- Hinge pin for a small cover on a garden machine. Datum: the bracket's middle, x along the pin.
- Bracket: two cheeks with 4.1 mm holes, from x = ±42.8 to ±45.6.
- Cover: two lugs with 4.25 mm holes, from ±46.3 to ±49.5.
- Some covers have a spring coil of 6.2 mm bore round the pin, between the cheeks.
- Fitted by hand from one side, through all four holes. It must then stay put.
- Free length: up to ±64 mm. Beyond that, one cover has a latch tongue on each side, from ±64.4 to ±67.6 mm, with a 4.25 mm hole in line that the pin goes in through.
- Load: a 200 N blow on the middle of the cover, 100 N at each lug.
- The cover swings up to 96.5°. Rain reaches the pin.
- 36,000 a year.

Each lug presses 3.7 mm outside its cheek, so the blow bends the pin with 100 × 3.7 = 370 N mm, and that moment runs on between the cheeks. A 4 mm pin fits the holes. Its weakest places are the two clip grooves, 3.2 mm across, where the stress is about 115 MPa; 304 steel bears that and does not rust in the rain.

The pin is 102 mm long. Its full diameter reaches to ±49.6 mm, just past the lugs' outer faces. Beyond that both ends taper to 2.2 mm, so the pin finds four holes in a row by itself.

The grooves lie just inside the cheeks. A snap-on clip in each stops the pin from wandering either way, and neither end needs a head. The pin is cut from wire and pointed in one blow, and the grooves are rolled, so no metal is cut away.

The part in CadQuery (millimetres):

```python
"""Hinge rod. It is drawn along z, which is the brief's x; the origin is the bracket's middle."""

import cadquery as cq

HINGE_D = 4
HINGE_ROD_L = 102
HINGE_POINT = (0.9, 1.4)  # the rod's ends find the four holes
HINGE_CLIP, HINGE_CLIP_X = (3.2, 7, 0.6), 42.5  # DIN 6799 3.2, inside each cheek

HINGE_GROOVES = [(HINGE_CLIP[0], z, z + HINGE_CLIP[2] + 0.1) for z in (-HINGE_CLIP_X, HINGE_CLIP_X - HINGE_CLIP[2] - 0.1)]  # d, from, to


def hinge_rod_profile():
    r, half, (less, point) = HINGE_D / 2, HINGE_ROD_L / 2, HINGE_POINT
    return [(0, -half), (r - less, -half), (r, point - half), (r, half - point), (r - less, half), (0, half)]


rod = cq.Workplane("XZ").polyline(hinge_rod_profile()).close().revolve(360, (0, 0), (0, 1))

for d, z0, z1 in HINGE_GROOVES:
    rod = rod.cut(cq.Workplane("XY", origin=(0, 0, z0)).circle(HINGE_D).circle(d / 2).extrude(z1 - z0))

result = rod
```
